The foot joins a plate tray to a vortex mixer's head. Datum: underside of the locking square, on the axis; heights in millimetres.

- Head (sizes estimated, to be measured before the mould is cut): opening for a 36 square, entered 45 degrees away; when locked, the square's corners point along x and y. Edges from 4 to 8.7; centring boss for a 25 bore; 2.4 detents at the corners.
- Tray underside at 14.8. Screws, 3.5 with heads 2.9 high, enter from below at (±58, ±14) and (±11.3, ±38). Two crossed hollow beams, open below, offer stiffening room 25.6 high: 20.8 wide along x, 15.4 along y. Their mouths are chamfered 0.5, and the corners where they cross are rounded 0.8.
- Four rubber buffers at radius 30 on the diagonals, with necks 4.5 across and 2.8 long and domes 4 high, to be squeezed 0.7 by the head.

Side load: 210 N at height 50, turning with the orbit. Spills must not pass through the centre. Plan on 3,000 a year.

I mould the foot in PBT-GF30 for stiffness. The locking square is 4 mm thick, with a 2 x 1 mm lead-in on its top edges that draws the foot down as it turns. The 33 mm neck turns freely inside the 36 mm opening. Around the 25 mm bore it keeps a 4 mm wall: 210 N x 46 mm over a section modulus of 2,370 mm³ is only 4 MPa. The bore is closed at the top against spills.

The 2.8 mm flange is a 72 mm disc with arms out to the screws. Four gussets, 2.4 mm thick, rise 25 mm into the tray's beams and fall to 4 mm at their tips, where there is less to carry.

Skids reach 3.3 mm below the flange. They land once the buffers are squeezed 0.7 mm, and hold the screw heads 0.4 mm clear of the head. Two slides form the space between square and flange.

The model, in build123d:

```python
"""Drive foot."""

import math
from build123d import *

DRAFT = 1
FINE_DRAFT = 0.5
WALL = 1.6
FIT = 0.05
ON_FLOOR = (Align.CENTER, Align.CENTER, Align.MIN)


def lean(height, angle=DRAFT):
    """How far a drafted face draws back over its height."""
    return height * math.tan(math.radians(angle))


ROW = 55
NEST_W = 86
SPINE_W = 18.6
RIB_X = (58, 109.5)
RIB_Y = 38
CHANNEL_W = 2 * ROW - NEST_W
SQUARE, SQUARE_H, SQUARE_R, NOTCH_D, NECK_R = 36, 4, 3, 2.4, 1
SQUARE_LEAD_W, SQUARE_LEAD_H = 2, 1  # the square's top edges run under the socket's edges and draw the dampers down
FOOT_NECK, FOOT_BORE, FOOT_UNDER, FOOT_D, FOOT_FLANGE = 33, 25, 12, 72, 2.8
GUSSET_T, GUSSET_H, GUSSET_TIP, GUSSET_PLAY = 2.4, 25, 4, 0.3  # they rise into the tray's two crossed beams
GUSSET_R = 0.8  # at the roots of gussets and skids
SKID_W, SKID_H = 4, 3.3  # hard skids land on the mixer's head once the dampers are squeezed by 0.7
FOOT_SCREW_HOLE = 4
PILOT_BOSS = 7.2
DAMPER_R = 30
DAMPER_NECK = 4.5
RIB_BORE = SPINE_W - 2 * WALL
CHANNEL_BORE = CHANNEL_W - 2 * WALL
FOOT_SCREWS = [(i * x, j * y) for x, y in ((RIB_X[0], (CHANNEL_BORE + PILOT_BOSS) / 2), ((RIB_BORE + PILOT_BOSS) / 2, RIB_Y))
               for i in (-1, 1) for j in (-1, 1)]
ARM_X, ARM_Y = RIB_X[0] + PILOT_BOSS / 2, RIB_Y + PILOT_BOSS / 2
FOOT_H = FOOT_UNDER + FOOT_FLANGE


def turned(*points):
    """A solid of revolution about z from (radius, height) points."""
    with BuildPart() as part:
        with BuildSketch(Plane.XZ):
            Polygon(*points, align=None)
        revolve(axis=Axis.Z)
    return part.part


def post(d, z0, z1, angle=DRAFT):
    """A drafted round post or hole that is d across at z0 and narrows toward z1."""
    return turned((0, z0), (d / 2, z0), (d / 2 - lean(abs(z1 - z0), angle), z1), (0, z1))


def gusset(reach):
    """A rib across the foot's flange, highest over the neck."""
    with BuildPart() as part:
        with BuildSketch():
            Rectangle(2 * reach, GUSSET_T)
        extrude(amount=GUSSET_H, taper=FINE_DRAFT)
        with BuildSketch(Plane.XZ):
            Polygon((-reach, 0), (reach, 0), (reach, GUSSET_TIP), (FOOT_NECK / 2, GUSSET_H), (-FOOT_NECK / 2, GUSSET_H), (-reach, GUSSET_TIP), align=None)
        extrude(amount=GUSSET_T, both=True, mode=Mode.INTERSECT)
    return part.part


def detent_notch():
    """Takes one of the socket's detents, at a corner of the square."""
    return Pos((SQUARE / 2 - SQUARE_R) * math.sqrt(2) + SQUARE_R + NOTCH_D / 4, 0) * post(NOTCH_D, SQUARE_H, 0, -DRAFT)


long_gusset, cross_gusset, notch = gusset(ARM_X), gusset(ARM_Y), detent_notch()
with BuildPart() as part:
    with BuildSketch():
        RectangleRounded(SQUARE, SQUARE, SQUARE_R, rotation=45)
    extrude(amount=SQUARE_H)
    draft(part.faces().filter_by(Axis.Z, reverse=True), Plane.XY.offset(SQUARE_H), -DRAFT)
    top = part.faces().sort_by(Axis.Z)[-1]
    chamfer(top.edges(), SQUARE_LEAD_W, SQUARE_LEAD_H, reference=top)
    with PolarLocations(0, 4):
        add(notch, mode=Mode.SUBTRACT)
    Cylinder(FOOT_NECK / 2 + NECK_R + FIT, SQUARE_H, align=ON_FLOOR)  # a land for the neck's root
    Cylinder(FOOT_NECK / 2, FOOT_UNDER, align=ON_FLOOR)
    # flange, with an arm for each pair of screws
    with BuildSketch(Plane.XY.offset(FOOT_UNDER)):
        Circle(FOOT_D / 2)
        RectangleRounded(2 * (ARM_X + NECK_R), CHANNEL_BORE + 2 * (PILOT_BOSS + NECK_R), PILOT_BOSS / 2)
        RectangleRounded(RIB_BORE + 2 * (PILOT_BOSS + NECK_R), 2 * (ARM_Y + NECK_R), PILOT_BOSS / 2)
    extrude(amount=FOOT_FLANGE)
    fillet([e for e in part.edges().filter_by(GeomType.CIRCLE) if abs(e.radius - FOOT_NECK / 2) < 0.01], NECK_R)
    with BuildSketch(Plane.XY.offset(FOOT_UNDER - SKID_H)):  # skids, over the square's corners
        with PolarLocations(0, 2, angular_range=180):
            Rectangle(FOOT_D, SKID_W)
    extrude(amount=SKID_H + FOOT_FLANGE / 2)
    fillet(part.edges(Select.NEW), GUSSET_R)
    add(post(FOOT_BORE, 0, FOOT_UNDER), mode=Mode.SUBTRACT)
    fillet(part.edges(Select.LAST).sort_by(Axis.Z)[-1], NECK_R)
    with Locations((0, 0, FOOT_H)):
        with GridLocations(0, CHANNEL_BORE - GUSSET_T - GUSSET_PLAY, 1, 2):
            add(long_gusset)
        with GridLocations(RIB_BORE - GUSSET_T - GUSSET_PLAY, 0, 2, 1):
            add(cross_gusset, rotation=(0, 0, 90))
        fillet([e for e in part.edges() if e.center().Z > FOOT_H - FIT and e.is_interior], GUSSET_R)
        with Locations(FOOT_SCREWS):
            Hole(FOOT_SCREW_HOLE / 2, FOOT_FLANGE)
        with PolarLocations(DAMPER_R, 4, 45):
            Hole(DAMPER_NECK / 2, FOOT_FLANGE)

result = part.part
```
